Design the toothed disc that two pawls block to hold the load in a lever hoist's brake. Everything is measured from the shaft's axis.

The disc turns freely on a hub boss of 27.7 mm diameter. It is squeezed between two dry friction discs, each 28 mm inside and 46 mm outside. The pawls are hardened, 4.76 mm thick, and turn on posts 36 mm from the axis, opposite each other. Their noses reach in to a radius of 25.65 mm. The cover leaves a radius of 30.4 mm free.

The worst torque is 42 N·m, and one pawl must be able to take it alone. The shaft may run back by no more than 20° before a pawl catches. Dust gets in, oil must not. Yearly need: 20,000.

Twenty-two teeth give a step of 16.4°, inside the 20° allowed. The count is even, so both opposite pawls find a tooth face together.

The teeth run from 25.5 to 28.5 mm radius. The root lies outside the 23 mm radius of the friction discs, so the rubbing faces stay whole. The blocking face of each tooth is radial and the back is a straight ramp for the pawl to ride over. One pawl alone presses with about 42 / 0.027 = 1,560 N. Across a tooth's 7.3 x 4.5 mm base that is 47 MPa of shear.

The disc is C45, fine-blanked in a close die from 4.76 mm plate; the tooth corners have 0.5 mm radii for the die's sake. It is hardened to 45 HRC against wear by the noses. Both faces are then ground to 4.5 mm so they meet the friction discs flat, and the 28 mm bore is ground to run on the boss.

CAD program (CadQuery, mm):

```python
"""Ratchet disc."""

from math import cos, radians, sin
import cadquery as cq

HUB_BOSS = 28
RATCHET_T = 4.5
RATCHET_TEETH = 22
RATCHET_TIP = 28.5
RATCHET_ROOT = 25.5


def polar(r, angle):
    return r * cos(radians(angle)), r * sin(radians(angle))


RATCHET = [polar(r, 360 * k / RATCHET_TEETH) for k in range(RATCHET_TEETH) for r in (RATCHET_TIP, RATCHET_ROOT)]

result = (
    cq.Workplane("XY")
    .polyline(RATCHET)
    .close()
    .extrude(RATCHET_T)
    .edges("|Z")
    .fillet(0.5)
    .faces(">Z")
    .workplane(origin=(0, 0, 0))
    .hole(HUB_BOSS)
)
```
